Under a drone, a level plate links four spacers above to two load-carrying bars below. From its centre, the spacers stand at 32 mm to each side and 58 mm fore and aft, with M4 screws from below; the bars, 12 mm wide, run crosswise at 84 mm fore and aft and take M4 screws at 46 and 122 mm and M6 screws at 139 mm to each side, all from above. A 10 mm screw head stands up through the plate at its centre and a cable grommet with a 6.6 mm rim 24 mm behind it, neither of which may bear on it. A pull-up puts 90 N on each spacer, and 150 plates are made a year.

The bars hang from their screws, so the load comes in at the M4 screws 46 mm out and leaves at the spacers, 26 mm nearer the middle fore and aft and 14 mm sideways. That is a step of 29.5 mm, and the plate bends mostly there. If 40 mm of width works at each spacer, less its 4.5 mm hole, 3 mm of laminate sees 90 x 29.5 / 53 = 50 MPa. Phenolic sheet breaks at about 100 MPa in bending, so it bears that twice over, and it weighs half as much as aluminium.

The plate is 292 x 180 mm with 5 mm corners. It covers the bars' full width, and the 6.6 mm holes for the M6 screws still keep 2.7 mm to its edge.

A 14 mm hole in the middle clears the screw head, so the hung load goes into the structure below and not into the sheet. An 8 mm hole clears the grommet. Everything is drilled or routed from one side.

CAD program (build123d, mm):

```python
"""Rack plate."""

from build123d import *

CLEAR = {2.5: 2.9, 3: 3.4, 4: 4.5, 5: 5.5, 6: 6.6}  # clearance holes
PLATE_T = 3
RACK_POST_AT = (32, 58)
RACK = (292, 180)
BAR_Y = 84
BAR_SCREW_X = 46
KNOB_X = 122
POST_X = 139
LID_LEAD = (0, 24)
UP = (0, 0, 1)
SIDES = (-1, 1)
RACK_POSTS = [(i * RACK_POST_AT[0], j * RACK_POST_AT[1]) for i in SIDES for j in SIDES]
BAR_SCREWS, KNOBS, POSTS = ([(i * x, j * BAR_Y) for i in SIDES for j in SIDES] for x in (BAR_SCREW_X, KNOB_X, POST_X))


def oblong(w, h, r, x=0.0, y=0.0):
    with BuildSketch() as outline:
        with Locations((x, y)):
            RectangleRounded(w, h, r)
    return outline.sketch


outline = oblong(*RACK, 5)
thickness = PLATE_T
holes = [(CLEAR[4], RACK_POSTS + BAR_SCREWS + KNOBS), (CLEAR[6], POSTS), (14, [(0, 0)]), (8, [LID_LEAD])]
windows = ()

with BuildPart() as piece:
    with BuildSketch():
        add(outline)
        for d, centres in holes:
            with Locations(*centres):
                Circle(d / 2, mode=Mode.SUBTRACT)
        for window in windows:
            add(window, mode=Mode.SUBTRACT)
    extrude(amount=thickness, dir=UP)

result = piece.part
```
